One side of a welding robot's forearm has an open belt drive that needs a cover. Measure from the wrist's tilt axis: y back along the forearm, z up.

The cover sits on a milled rim, 10 mm wide. The rim's outer edge is a 61 mm radius round the axis, and it runs back to y = 418 and up to z = 119. M4 threads lie at (0, 55.5), (-55.5, 0), (0, -55.5), (135, -7), (260, 27.5), (411.5, 58), (345, 113.5), (220, 113.5) and (125, 82). A 1 mm gasket is pressed to 0.8 mm.

Pulleys, on the axis and at (254.5, 74), stand up to 16 mm proud of the rim. Hot spatter lands on the cover and fixtures knock it, and dust must stay out. It comes off to tension the belt. 500 a year.

Spatter and knocks rule out thin plastic. A shell this shape, 480 mm long, needs only a simple pattern, so it is sand-cast in A356, then faced, drilled and painted.

The inside of the roof lies 17 mm above the rim, 1 mm clear of the pulleys. The roof is 4 mm thick, and its outer edge slopes in so that fixtures slide off. The wall matches the rim's 10 mm and presses evenly on the gasket.

Nine screws would need wide ears outside. Instead each sits in a boss that grows inwards from the wall, 14 mm across, or 11.5 mm at (135, -7). The heads rest in counterbores 8 mm above the rim, so M4x16 screws reach 8 mm into the forearm and no head stands out to collect spatter.

The part in build123d (millimetres):

```python
"""Right cover, built as the left one and then mirrored.

y and z are the brief's; x runs across the forearm from its middle, so the rim lies at x = -61 and the roof's outside at x = -82.
"""

from functools import cache
from math import acos, atan2, cos, hypot, pi, radians, sin, tan
from typing import NamedTuple
from build123d import *

CUT = Mode.SUBTRACT


class Holes(NamedTuple):
    way: str
    level: float
    spots: list
    d: float
    depth: float
    kind: str = "clear"  # clear, tap or ream
    blind: bool = False
    head: tuple = ()  # counterbore: diameter, height above the level


class Bore(NamedTuple):
    way: str
    level: float
    spot: tuple
    steps: list  # diameter, depth, and True on a seat with a lead-in
    above: float = 4  # metal that may stand above the level


class Flat(NamedTuple):
    way: str
    level: float
    span: tuple  # u0, u1, v0, v1
    above: float = 4


class Slot(NamedTuple):
    way: str
    level: float
    ends: list
    d: float
    depth: float


def ring(circle, count, first=0, centre=(0, 0)):
    turns = [radians(first + 360 * k / count) for k in range(count)]
    return [(centre[0] + circle / 2 * cos(t), centre[1] + circle / 2 * sin(t)) for t in turns]


def point(way, level, u=0, v=0):
    return Vector({"X": (level, u, v), "Y": (u, level, v), "Z": (u, v, level)}[way[-1]])


def seat(way, level, spot=(0, 0)):
    return Plane(point(way, level, *spot), x_dir=point(way, 0, 1, 0), z_dir=point(way, -1 if way[0] == "-" else 1))


LEAD_IN = 0.5
SQUEEZED = 0.8
DRILL_POINT = 140
PITCH = {3: 0.5, 4: 0.7, 5: 0.8, 6: 1, 8: 1.25, 10: 1.5, 12: 1.75, 16: 1.5, 20: 1.5}  # M16 and M20 are gland threads, EN 60423
CLEAR = {3: 3.4, 4: 4.5, 5: 5.5, 6: 6.6, 8: 9, 10: 11}
RIM_X = 61
COVER_X = 82
RIM = 10
COVER_SIDE = [(0, 0, 61), (84, -92, -61), (255, -20, -42), (402, 38, 14), (404, 78, 14), (360, 100, 19), (215, 100, 19), (45, 127, -64)]
COVER_SPOTS = [*ring(111, 4, 90)[:3], (135, -7), (260, 27.5), (411.5, 58), (345, 113.5), (220, 113.5), (125, 82)]
FOREARM_RIMS = [Flat(way, level, (-64, 420, -64, 122)) for way, level in (("-X", -RIM_X), ("+X", RIM_X))]
COVER_HOLES = Holes("+X", RIM_X + 8, COVER_SPOTS, CLEAR[4], 8, head=(7.5, 14))


def corners(circles, inset=0):
    """The arcs of an outline, each as start, middle, end and radius."""
    circles = [(u, v, r - inset) for u, v, r in circles]
    normals = [atan2(b[1] - a[1], b[0] - a[0]) - acos((a[2] - b[2]) / hypot(b[0] - a[0], b[1] - a[1])) for a, b in zip(circles, circles[1:] + circles[:1])]
    arcs = []
    for (u, v, r), come, go in zip(circles, normals[-1:] + normals[:-1], normals):
        turn = (go - come) % (2 * pi) - (2 * pi if r < 0 else 0)
        arcs.append((*[(u + r * cos(come + turn * f), v + r * sin(come + turn * f)) for f in (0, 0.5, 1)], r))
    return arcs


def outline(way, level, circles, inset=0):
    arcs = [[point(way, level, *p) for p in arc[:3]] for arc in corners(circles, inset)]
    edges = [edge for arc, after in zip(arcs, arcs[1:] + arcs[:1]) for edge in (Edge.make_three_point_arc(*arc), Edge.make_line(arc[2], after[0]))]
    return Face(Wire(edges))


def prism(way, circles, start, end, inset=0, mode=Mode.ADD):
    extrude(outline(way, start, circles, inset), end - start, dir=point(way, 1), mode=mode)


def wedge(way, points, start, end, mode=Mode.ADD):
    extrude(Face(Wire.make_polygon([point(way, start, *p) for p in points])), end - start, dir=point(way, 1), mode=mode)


def tapered(way, circles, levels, edges=(0, 0), mode=Mode.ADD):
    """A loft through an outline at each (level, inset), with a radius on its first and last edge."""
    with BuildPart() as body:
        loft([outline(way, level, circles, inset) for level, inset in levels], ruled=True)
        for (level, _), radius in zip((levels[0], levels[-1]), edges):
            if radius:
                fillet(body.edges().filter_by_position(getattr(Axis, way), level - 0.01, level + 0.01), radius)
    add(body.part, mode=mode)


def turned(profile, on=Plane.XY, mode=Mode.ADD):
    """A body of revolution about the plane's normal; a third number rounds that corner."""
    with BuildSketch(Plane(on.origin, x_dir=on.x_dir, z_dir=-on.y_dir)) as section:
        Polygon(*[(p[0] / 2, p[1]) for p in profile], align=None)
        for d, z, radius in (p for p in profile if len(p) == 3):
            fillet(section.vertices().sort_by_distance((d / 2, z, 0))[0], radius)
    revolve(section.sketch, Axis(on.origin, on.z_dir), mode=mode)


def drill_depth(holes):
    """How deep the drill's full diameter goes in a blind hole."""
    return holes.depth + {"tap": 2 * PITCH.get(holes.d, 0), "ream": 1, "clear": 0}[holes.kind]


def drill_size(holes):
    return round(holes.d - {"tap": PITCH.get(holes.d, 0), "ream": 0.2, "clear": 0}[holes.kind] + 0.01, 1)


def machine(*features):
    """Cuts flats, slots, stepped bores and hole patterns from the part in hand."""
    for f in features:
        if isinstance(f, Flat):
            u0, u1, v0, v1 = f.span
            wedge(f.way, [(u0, v0), (u1, v0), (u1, v1), (u0, v1)], f.level, f.level + (f.above if f.way[0] == "+" else -f.above), CUT)
        elif isinstance(f, Slot):
            prism(f.way[1], [(*end, f.d / 2) for end in f.ends], f.level, f.level + (-f.depth if f.way[0] == "+" else f.depth), mode=CUT)
        elif isinstance(f, Bore):
            profile, top = [(0, f.above + 0.1)], f.above + 0.1
            for d, depth, *fit in f.steps:
                mouth = min(top, 0)
                profile += [(d + 2 * LEAD_IN, top), (d + 2 * LEAD_IN, mouth), (d, mouth - LEAD_IN)] if fit else [(d, top)]
                profile.append((d, top := -depth))
            turned([*dict.fromkeys(profile), (0, top)], seat(f.way, f.level, f.spot), CUT)
        else:
            mouth = [(0, f.head[1]), (f.head[0], f.head[1]), (f.head[0], 0), (f.d, 0)] if f.head else [(0, 0.3), (f.d, 0.3)]
            core, deep = drill_size(f), drill_depth(f)
            end = [(f.d, -f.depth), (core, -f.depth), (core, -deep), (0, -deep - core / 2 / tan(radians(DRILL_POINT / 2)))] if f.blind else [(f.d, -f.depth - 0.3), (0, -f.depth - 0.3)]
            with BuildPart(mode=Mode.PRIVATE) as hole:
                turned(list(dict.fromkeys(mouth + end)))
            add([seat(f.way, f.level, spot).location * hole.part for spot in f.spots], mode=CUT)


COVER_FACE = Flat("-X", RIM_X + SQUEEZED, FOREARM_RIMS[0].span)
SCREW_BOSS, SLIM_BOSS = 14, {COVER_SPOTS[3]: 11.5}  # round the counterbores; slimmer at (135, -7), where the left cover, this one's mirror image, has a belt close by that runs round a larger pulley


def screw_bosses(holes, start, end):
    """Leaves a drafted boss round each hole in the core in hand."""
    for spot in holes.spots:
        d = SLIM_BOSS.get(spot, SCREW_BOSS)
        turned([(0, start), (d, start), (d + 0.8, end), (0, end)], seat(holes.way, 0, spot), CUT)


@cache
def cover_skin():
    with BuildPart() as skin:
        tapered("X", COVER_SIDE, [(COVER_FACE.level - 2, 0), (COVER_X - 7, 0.4), (COVER_X, 7)], (0, 4))
    return skin.part


@cache
def cover_room():
    with BuildPart() as room:
        tapered("X", COVER_SIDE, [(COVER_FACE.level - 16, RIM + 0.6), (COVER_FACE.level - 2, RIM), (COVER_X - 4, RIM + 0.6)], (0, 2))
        screw_bosses(COVER_HOLES, COVER_FACE.level - 2, COVER_X)
    return room.part


@cache
def make_left_cover():
    with BuildPart() as cover:
        add(cover_skin())
        add(cover_room(), mode=CUT)
        machine(COVER_FACE, COVER_HOLES)
    return cover.part


with BuildPart() as cover:
    add(make_left_cover())
    mirror(about=Plane.YZ, mode=Mode.REPLACE)

result = cover.part
```
